A spraying drone carries two satellite receivers, each on top of a thin mast. This part joins one receiver to its mast. Sizes are in mm from the centre of the receiver's flat underside.

- The receiver is 53 across, weighs 28 g and has no fixing holes.
- The mast is an upright 6 mm rod on the same axis. Its end may come up to the receiver's underside, but no higher.
- The receiver's lead leaves downward, 19 from the axis. Its plug needs a 10 mm hole.
- The receiver contains a compass, so nothing magnetic may sit near it.
- At 2.5 g the receiver loads the part with 0.7 N.
- It lives in sun, rain and fertiliser mist.
- 600 are needed a year.

The load is tiny, so the shape follows from holding a flat, holeless receiver square on a thin rod. Both joints are glued.

A 55 mm disc, 2 mm thick, backs the whole 53 mm base and gives the glue its area. Below it a 10 mm stem makes the bore 9 mm long in all, so the rod can't tilt much and has about 170 mm² of bond. The bore is 6.1 mm, which leaves a thin film of glue round the 6 mm rod. It runs right through, so the rod's end can be set flush with the disc.

The 10 mm hole for the plug sits 19 mm out and leaves 3.5 mm of metal to the rim.

Aluminium 6061 doesn't disturb the compass, and black anodising protects it from fertiliser. Everything but the lead's hole is round about one axis, so the part is turned and parted off, and that hole is drilled in a jig.

The model, in CadQuery:

```python
"""Antenna dish. Its stem stands on z = 0, and the receiver's underside lies on z = 9."""

import cadquery as cq

GROMMET_HOLE = 10  # the lead's plug passes it
FIT = 0.1  # the rod's play in its bore, which the glue fills
MAST_D = 6
ANTENNA_D = 55
DISH_H = 9
DISH_LEAD = 19

dish = (
    cq.Workplane("XY")
    .circle(5)
    .extrude(DISH_H - 2)
    .faces("<Z")
    .chamfer(0.5)
    .faces(">Z")
    .workplane(origin=(0, 0, 0))
    .circle(ANTENNA_D / 2)
    .extrude(2)
    .faces(">Z")
    .workplane(origin=(0, 0, 0))
    .hole(MAST_D + FIT)
    .pushPoints([(0, DISH_LEAD)])
    .hole(GROMMET_HOLE)
)

result = dish
```
